- This gear takes the drive from a toy's crown gear and passes it to an idler that swings round the same axis, through 50 degrees, to choose between two outputs.
- It runs on a 2 mm steel shaft. Measured along that shaft, a plastic bearing face stands at 0 and the swing arm's face at 6.2 mm.
- Driver: 10 teeth, module 0.5, 20 degrees, 10.1 mm away, from -0.2 to 2.7 mm.
- Driven idler: 14 teeth, 6.1 mm away, from 4.0 to 6.2 mm.
- Both centre distances include 0.1 mm of extra gap.
- From 2.7 mm on, the crown gear's disc comes within 3.25 mm of the axis.
- About 830 rpm, both ways, greased; up to 30 mN m when the motor stalls.
- 100,000 a year.

The centre distances give the teeth: 30 for the wheel and 10 for the pinion. One acetal moulding carries both, so no joint has to pass the torque, and acetal runs on the steel shaft without a bush. The bore is 2.1 mm.

The wheel lies between 0.2 and 2.4 mm, clear of the bearing face and 0.3 mm short of the crown's disc. The pinion goes on to 6.0 mm, 0.2 mm from the swing arm. Its tip radius of 3 mm passes the disc with 0.25 mm to spare.

The pinion is the weak place. At stall it carries 30 mN m / 2.5 mm = 12 N over the 2 mm of face that it shares with the idler. With a form factor of 0.2 that is 12 / (2 x 0.5 x 0.2) = 60 MPa, just under acetal's yield, so a stall test has to confirm it.

The part in build123d (millimetres):

```python
"""Second gear, with its shaft along z. The bearing face, which is 0 in the brief, lies at z = -6.8 here."""

import math
from build123d import *

LEAD = 0.3  # lead-in of bores and pins
MODULE = 0.5
PRESSURE_ANGLE = 20
THINNING = 0.02
PINION_TEETH = 10
SECOND_TEETH = 30
SHAFT_D = 2
SHAFT_PLAY = 0.1
SECOND_W = (-6.6, -4.4, -0.8)


def polar(radius, angle):
    return Vector(radius * math.cos(math.radians(angle)), radius * math.sin(math.radians(angle)))


def slope(angle):
    return math.tan(math.radians(angle))


def turned(*points):
    """A body of revolution about z through points (radius, z)."""
    return Solid.revolve(Face(Wire.make_polygon([(r, 0, z) for r, z in points])), 360, Axis.Z)


def bore(d, mouth, end, draft=0.0):
    """The room of a hole with a lead-in at its mouth."""
    way = math.copysign(1, end - mouth)
    wide = d / 2 + abs(end - mouth) * slope(draft)
    return turned((0, mouth), (wide + LEAD, mouth), (wide, mouth + way * LEAD), (d / 2, end), (0, end))


def teeth(count, z, thinning=THINNING):
    """The outline of an involute gear, with a tooth on +x."""
    pitch = MODULE * count / 2
    base, tip, root = pitch * math.cos(math.radians(PRESSURE_ANGLE)), pitch + MODULE, pitch - 1.25 * MODULE
    involute = lambda r: math.tan(a := math.acos(min(base / r, 1))) - a
    half = lambda r: math.degrees((math.pi * MODULE / 2 - thinning) / (2 * pitch) + involute(pitch) - involute(r))
    flank, edges = (base, 0.6 * base + 0.4 * tip, tip), []
    for k in range(count):
        at = lambda r, way, tooth=k: polar(r, 360 * tooth / count + way * half(r))
        edges += [Edge.make_line(at(root, -1), at(base, -1)), Edge.make_three_point_arc(*(at(r, -1) for r in flank)), Edge.make_line(at(tip, -1), at(tip, 1)),
                  Edge.make_three_point_arc(*(at(r, 1) for r in flank[::-1])), Edge.make_line(at(base, 1), at(root, 1)), Edge.make_line(at(root, 1), at(root, -1, k + 1))]
    return Pos(0, 0, z) * Face(Wire(edges))


wheel = SECOND_TEETH
faces = SECOND_W

with BuildPart() as gear:
    extrude(teeth(wheel, faces[0]), faces[1] - faces[0])
    extrude(teeth(PINION_TEETH, faces[1]), faces[2] - faces[1])
    add(bore(SHAFT_D + SHAFT_PLAY, faces[0], faces[2]), mode=Mode.SUBTRACT)

result = gear.part
```
